A ball screw swings the loader's arm, and its thrust bearings sit in a steel block. I need the piece that keeps them in. From the screw's axis: the block's face is 80 mm wide and 110 mm high, with a 52 mm bore. The bearings are a sealed pair of 7205. Their outer ring lies flush with that face and is 39 mm inside; their inner ring turns close within it, flush as well. A 32 mm shoulder of the screw turns through the middle.

The screw can pull the bearings out toward you with up to 13 kN at motor peak, and pushes them back in when the force reverses. On the block's far side hangs a gearbox. Its four M6 screws come from your side, through the block, at 26.5 mm each way from the axis. Indoor use, some dust, 60 a year.

The 13 kN arrives on a narrow ring, so the hole is as small as the turning inner ring allows with safe clearance. At 44 mm it leaves 2.5 mm around that ring and 6 mm around the shoulder, and covers the outer ring by 4 mm all round. The outer ring's edge is rounded by about 1 mm, so 3 mm of that bears. That is 443 mm² of contact, or 29 MPa.

The plate is 10 mm S235, cut by laser to the block's 80 x 110 mm with 5 mm corners, then drilled. The thickness keeps it flat between the screws. But a flat plate does not clamp a ring that is only flush: each bearing made for a pair may be 0.25 mm under its nominal width, so the two can lie 0.5 mm deep and knock whenever the force reverses. So a ring of shim steel, 44 x 51 mm, goes between outer ring and cover. Its thickness is chosen at assembly: press the bearings home, measure how deep the outer ring lies below the block's face, and add 0.02 to 0.05 mm. The shim then stands that much proud of the block, and the screws clamp the bearings through it. The model below is the cover alone.

The four gearbox screws pass through it, so they clamp the cover as well. Four more M6 holes, 33 mm to the side and 14 mm up and down, hold the cover on the block before the gearbox is there. Eight screws share the pull, about 1.6 kN each. The heads of neighbouring screws stay 4 mm apart.

The part in FreeCAD (millimetres):

```python
"""Thrust cover."""

import FreeCAD as App
import Part
from FreeCAD import Vector

SIDES = (-1, 1)
CLEAR = {4: 4.5, 5: 5.5, 6: 6.6, 8: 9, 10: 11, 12: 13.5, 16: 17.5, 20: 21}
SERVO_80 = (80, 145, 10, 70, 90, 6, 19, 30)
WORM_40 = (40, 50, 50, 71, 78, 25, 18, 28, (6, 11), [(26.5 * i, 26.5 * j) for i in SIDES for j in SIDES], SERVO_80)
SWIVEL_BLOCK = (70, 80, 110)
THRUST_HOLE = 44  # also the bore of the shim ring under the cover, whose thickness is measured at assembly
THRUST_COVER_T = 10
THRUST_SCREWS = [(33 * i, 14 * j) for i in SIDES for j in SIDES]


def circles(d, centres):
    """Round holes through the cover."""
    return [Part.makeCylinder(d / 2, THRUST_COVER_T + 2, Vector(x, y, -1)) for x, y in centres]


width, length = SWIVEL_BLOCK[1:]
cover = Part.makeBox(width, length, THRUST_COVER_T, Vector(-width / 2, -length / 2, 0))
corners = [e for e in cover.Edges if e.BoundBox.ZLength > THRUST_COVER_T / 2]
cover = cover.makeFillet(5, corners)
cover = cover.cut(circles(THRUST_HOLE, [(0, 0)]) + circles(CLEAR[6], THRUST_SCREWS + WORM_40[9]))

result = cover
Part.show(result)
```
